A truck's steering cross shaft turns in plain bushes and must not wander endways. This part sits on the shaft between two of the bushes and holds it in place. One per truck, 20 a year.

- Shaft: 24.95 in diameter, with an 8 mm cross hole midway between the two bushes.
- The bushes' flanges face each other 154 apart and are 44 across.
- Endwise force from the steering rods at full lock: about 220 N, either way.
- The frame's face lies 34 from the shaft's axis.
- The shaft is pushed in lengthways through bushes and sleeve, and fixed afterwards.
- It is in plain view beside the driver's feet, so it should have no sharp edges.

One long sleeve can do the work of two collars: it bears on either bush flange and is fixed to the shaft in the middle. It is 153.4 long between flanges 154 apart, so the shaft has 0.6 of end play and never binds.

I turn it from free-cutting steel, since nothing is welded and the load is small, and zinc it. The bore is 25, for a sliding fit on the 24.95 shaft.

The outside is 55. With a 4 mm chamfer at each end, a face of 47 is left, which still covers the whole 44 flange. It clears the frame by 6.5. An 8 mm hole right through the middle lines up with the shaft's own, for a driven grooved pin. A 50 mm pin then ends 2.5 below the surface at both sides, where it can't catch a trouser leg.

CAD program (build123d, mm):

```python
"""Shaft sleeve."""

from build123d import *

Y = Vector(0, 1, 0)
CUT = Mode.SUBTRACT
SLEEVE_L = 153.4
SHAFT_SLEEVE = [(25, 0, 0.5), (55, 0, 4), (55, SLEEVE_L, 4), (25, SLEEVE_L, 0.5)]


def chamfered(profile):
    """A turned outline as (radius, z), with its chamfers cut."""
    corners, points = [Vector(p[0] / 2, p[1]) for p in profile], []
    for k, (p, corner) in enumerate(zip(profile, corners)):
        beside = corners[k - 1], corners[(k + 1) % len(corners)]
        size = p[2] if len(p) > 2 else 0
        spots = [corner + (other - corner).normalized() * size for other in beside] if size > 0 else [corner]
        points += [(round(spot.X, 4), round(spot.Y, 4), *[-size] * (size < 0)) for spot in spots]
    return points


def outline(points, plane=Plane.XY):
    """A sketch through corners (x, y) or (x, y, radius)."""
    with BuildSketch(plane) as sketch:
        Polygon(*[p[:2] for p in points], align=None)
        for x, y, radius in (p for p in points if len(p) > 2):
            fillet(sketch.vertices().sort_by_distance((x, y, 0))[0], radius)
    return sketch.sketch


def turned(profile, mode=Mode.ADD):
    revolve(outline(chamfered(profile), Plane.XZ), Axis.Z, mode=mode)


def boss(d, spots, way, length, mode=Mode.ADD):
    with Locations(*[Plane(spot, z_dir=way).location for spot in spots]):
        Cylinder(d / 2, length, align=(Align.CENTER, Align.CENTER, Align.MIN), mode=mode)


def drill(d, spots, way, depth):
    boss(d, spots, way, depth, CUT)


with BuildPart() as part:
    turned(SHAFT_SLEEVE)
    drill(8, [(0, -30, SLEEVE_L / 2)], Y, 60)

result = part.part
```
